- Job: hold a robot's shoulder gear on its turntable.
- Datum: turret axis and turntable face; x toward the motor, y rearward.
- Gear: axis along x, 93 mm up. Its flange seats at x = 52, facing outward. Pilot 86 mm; eight M5 screws on a 96 mm circle, first at 22.5°, reach 10 mm past the seat.
- Turntable: M8 threads at x = 19.5, y = ±32 and ±48. 5 mm dowels stand 8 mm high at x = 36, y = ±30.
- Guard plates lie against y = ±60 and take M6 screws at x = 39.5, heights 33 and 158 mm.
- Room: a turning hub reaches x = 16 above 32 mm; a fixed block reaches x = 11 below.
- Torque: 190 N m peak about the gear's axis.
- Quantity: one yearly.

Gear seat, guard faces and foot must stay square to each other, so the cheek is milled from one piece of 6061-T6. It is 120 mm wide, 176 mm high and 25 mm thick. The 86 mm bore leaves 17 mm at each side.

Four M8 screws hold it from above, through an inward foot 15 mm deep and 12 mm high. The foot ends at x = 12, 1 mm short of the fixed block. Under 190 N m, tipping about the cheek's lower edge, the farthest screw takes 190,000 × 108/21,056 = 975 N, which is little for an M8.

One dowel hole fits closely and locates the cheek. The other has 0.3 mm of play and only squares it.

The gear's M5 threads are 13 mm deep. The guards' M6 threads sit in the middle of the 25 mm edges, with 9.5 mm of metal on each side. The cheek is anodised black.

The part in CadQuery (millimetres):

```python
"""Motor cheek. The origin is on the gear's axis, in the face that the gear sits on; x runs forward, y up and z toward the motor."""

import math
import cadquery as cq

SHOULDER_Z = 485
SLIP = 0.02
LEAD = 0.5
DOWEL_PLAY = 0.3
PITCHES = {2.5: 0.45, 3: 0.5, 4: 0.7, 5: 0.8, 6: 1, 8: 1.25, 10: 1.5, 16: 2}
TAP_DRILLS = {2.5: 2.05, 3: 2.5, 4: 3.3, 5: 4.2, 6: 5, 8: 6.8, 10: 8.5, 16: 14}
CLEAR = {2.5: 2.9, 3: 3.4, 4: 4.5, 5: 5.5, 6: 6.6, 8: 9, 10: 11, 16: 18}


def circle(d, count, start=0):
    """Points evenly spaced on a pitch circle."""
    return [polar(d / 2, start + 360 * k / count) for k in range(count)]


def polar(r, angle):
    return r * math.cos(math.radians(angle)), r * math.sin(math.radians(angle))


PLATE_T = 15
PLATE_Z = 55
BASE_T = 10
LEG_H = 213
TOP_T = 12
DRUM_RECESS = 2
BASE_Z = PLATE_Z + PLATE_T
LEG_Z = BASE_Z + BASE_T
TOP_Z = LEG_Z + LEG_H
SEAT_T = TOP_T - DRUM_RECESS
DRUM_Z = TOP_Z + SEAT_T
GEAR_PILOT = 86
GEAR_SCREWS = circle(96, 8, 22.5)
DRUM_H = 77
TABLE_T = 10
TABLE_GAP = 2
TABLE_Z = DRUM_Z + DRUM_H + TABLE_GAP + TABLE_T
TOWER_W, TOWER_D, TOWER_H, GUARD_T, CHEEK_T = 104, 144, 176, 12, 25
GUARD_SCREW_ZS = (33, 158)
CHEEK_FOOT, CHEEK_FOOT_T, CHEEK_DOWELS = 15, 12, [(-36, -30), (-36, 30)]  # the foot on its inner side; dowels and foot screws count x from the turret's axis, away from the motor
CHEEK_FEET = [(CHEEK_T + CHEEK_FOOT / 2 - TOWER_W / 2, y) for y in (-48, -32, 32, 48)]
AXIS_H = SHOULDER_Z - TABLE_Z
CHEEK_L = TOWER_D - 2 * GUARD_T


def tapped(body, face, points, m, depth):
    """Blind threads, drilled three pitches deeper."""
    return (
        body.copyWorkplane(face)
        .pushPoints(points).hole(m, depth)
        .pushPoints(points).hole(TAP_DRILLS[m], depth + 3 * PITCHES[m])
    )


def pilot_drill(d):
    """The drill that goes ahead of a reamer."""
    return round(d, 1) - (0.2 if d < 13 else 0.5)


gear_face = cq.Workplane("XY")
bottom = cq.Workplane("XZ", origin=(0, -AXIS_H, 0))

part = cq.Workplane("XY", origin=(0, -AXIS_H, -CHEEK_T)).box(
    CHEEK_L, TOWER_H, CHEEK_T, centered=(True, False, False)
)
foot = cq.Workplane("XY", origin=(0, -AXIS_H, -CHEEK_T - CHEEK_FOOT)).box(
    CHEEK_L, CHEEK_FOOT_T, CHEEK_FOOT, centered=(True, False, False)
)
part = part.union(foot)

part = part.copyWorkplane(gear_face).pushPoints([(0, 0)]).cskHole(GEAR_PILOT, GEAR_PILOT + 2 * LEAD, 90)
part = tapped(part, gear_face, GEAR_SCREWS, 5, 13)

for side in (-1, 1):
    end = cq.Workplane(cq.Plane((side * CHEEK_L / 2, 0, -CHEEK_T / 2), (0, 1, 0), (side, 0, 0)))
    part = tapped(part, end, [(z - AXIS_H, 0) for z in GUARD_SCREW_ZS], 6, 13)

foot_screws = [(y, -x - TOWER_W / 2) for x, y in CHEEK_FEET]
located, clocked = [(y, -x - TOWER_W / 2) for x, y in CHEEK_DOWELS]
dowel_d = 5 + SLIP
part = (
    part.copyWorkplane(bottom)
    .pushPoints(foot_screws).hole(CLEAR[8], CHEEK_FOOT_T)
    # a reamed hole with a lead-in, drilled 1 deeper
    .pushPoints([located]).cskHole(dowel_d, dowel_d + 2 * LEAD, 90, 10)
    .pushPoints([located]).hole(pilot_drill(dowel_d), 10 + 1)
    .pushPoints([clocked]).hole(5 + DOWEL_PLAY, 10)
)

result = part
```
